Two of these carry an electrical enclosure on the upper lip of a busway rail, one on the outside of each end wall. The lip is an upright steel edge, 3 mm thick. Take its top edge and front face as datum: the wall's two 4 mm rivets lie 26 mm forward, one 3 mm above and one 14 mm below the edge, and the enclosure's back is 16 mm forward. The fitter hooks the unit on with its bottom tilted 20 degrees towards him, then swings it upright, after which it must not slop forward on the lip. The worst load on one piece is 240 N downward, from the unit's weight and a pull on its handle. With two to a unit, 3,000 are needed a year, for indoor use.

Everything the hanger does lies in one plane, so it is a flat profile: 3 mm DC01, laser-cut, tumbled and zinc plated. The same piece serves both ends.

The slot decides the shape. Its top is 4.5 mm wide and rests on the lip. Behind the lip the hook reaches 12 mm down. A lip tilted 20 degrees needs 3 / cos 20 + 12 x tan 20 = 7.6 mm at that depth, so the rear edge runs straight for 3 mm and then flares to a mouth 8.7 mm wide. The front edge slopes back to the plane of the lip's front face lower down, which steadies the unit once it is upright.

The load sits 27.5 mm behind rivets that are 17 mm apart: 240 x 27.5 / 17 = 388 N on each, or 406 N with the direct share. That is 34 MPa in bearing on 4 x 3 mm. Above the slot 11 mm of plate remains, and it bends at under 20 MPa.

The part in OpenSCAD (millimetres):

```openscad
// Hanger, seen flat: x runs back toward the rail, y up. The lip's front face is at x = LIP_Y (158), its top edge at y = RAIL_TOP (202).

$fn = 96;

PLATE = 3;
BACK = 142;
LIP_Y = BACK + 16;
LIP_T = 3;
RAIL_TOP = 202;
HANGER_RIVETS = [[132, 205], [132, 188]];
RIVET_HOLE = 4.1;

eps = 0.01;

// Round holes through the plate.
module holes(d, places) {
    for (p = places)
        translate([p[0], p[1], -eps])
            cylinder(d = d, h = PLATE + 2 * eps);
}

// A polygon with rounded corners, inner and outer.
module outline(points, r) {
    offset(r = -r)
        offset(r = 2 * r)
            offset(delta = -r)
                polygon(points);
}

module hanger() {
    nose = LIP_Y + LIP_T;
    difference() {
        linear_extrude(PLATE)
            outline([
                [124, 180], [LIP_Y, 180], [LIP_Y - 1.5, RAIL_TOP],
                [nose, RAIL_TOP], [nose, RAIL_TOP - 3],
                [nose + 5, 190], [nose + 13, 190],
                [nose + 13, 213], [124, 213]
            ], 0.4);
        holes(RIVET_HOLE, HANGER_RIVETS);
    }
}

hanger();
```
